Under each of a spraying drone's six motors is a pod with a 62 mm opening in its underside, and this part closes it, carries the motor's speed controller inside and takes away its heat (1,800 a year). Three 2.9 mm screws hold it at radius 36 mm, at 0, 120 and 240 degrees from the outward direction; a ring gasket from 77.6 to 84 mm in diameter lies on its rim; and the controller, 50 x 30 mm and 55 g, stands in the middle with its length in and out, on two M3 threads 40 mm apart. Rain and condensed water must get out on the inward side, which is the lower one, where the pod has a drain of its own 35 mm from the middle.

Heat decides the material: the controller sits metal to metal on an aluminium plate whose other face is in the open air, so the cover is also the heat sink. The controller weighs only 55 g, and 1.5 mm of 6061-T6 is stiff enough to press the gasket between three screws.

The disc is 84 mm across and covers the gasket to its outer edge. Five 3.4 mm holes take the cover's and the controller's screws.

Three 3 mm drains lie on the inward side. Two are 20 mm in and 20 mm to either side, clear of the controller's edge by 3.5 mm; the third lines up with the pod's own drain at 35 mm. A flat part with round holes is laser cut, tumbled to take off the burrs, and anodised for the wet.

CAD program (build123d, mm):

```python
"""Pod cover."""

import math
from build123d import *

def sin(angle):
    return math.sin(math.radians(angle))


def cos(angle):
    return math.cos(math.radians(angle))


COVER_D, COVER_T, COVER_BOLT_R, DRAIN_D, DRAINS = 84, 1.5, 36, 3, [(-20, -20), (-20, 20)]  # drains on the low side
SUMP_X = -35
ESC_PITCH = 40
CLEARANCE = {2.5: 2.9, 3: 3.4, 4: 4.5, 5: 5.5}


def ring(count, radius, start=0):
    return [(radius * cos(start + 360 * k / count), radius * sin(start + 360 * k / count)) for k in range(count)]


COVER_BOLTS = ring(3, COVER_BOLT_R)
ESC_BOLTS = ring(2, ESC_PITCH / 2)

with BuildPart() as cover:
    with BuildSketch():
        Circle(COVER_D / 2)
        with Locations(*COVER_BOLTS, *ESC_BOLTS):
            Circle(CLEARANCE[3] / 2, mode=Mode.SUBTRACT)
        with Locations(*DRAINS, (SUMP_X, 0)):
            Circle(DRAIN_D / 2, mode=Mode.SUBTRACT)
    extrude(amount=COVER_T)

result = cover.part
```
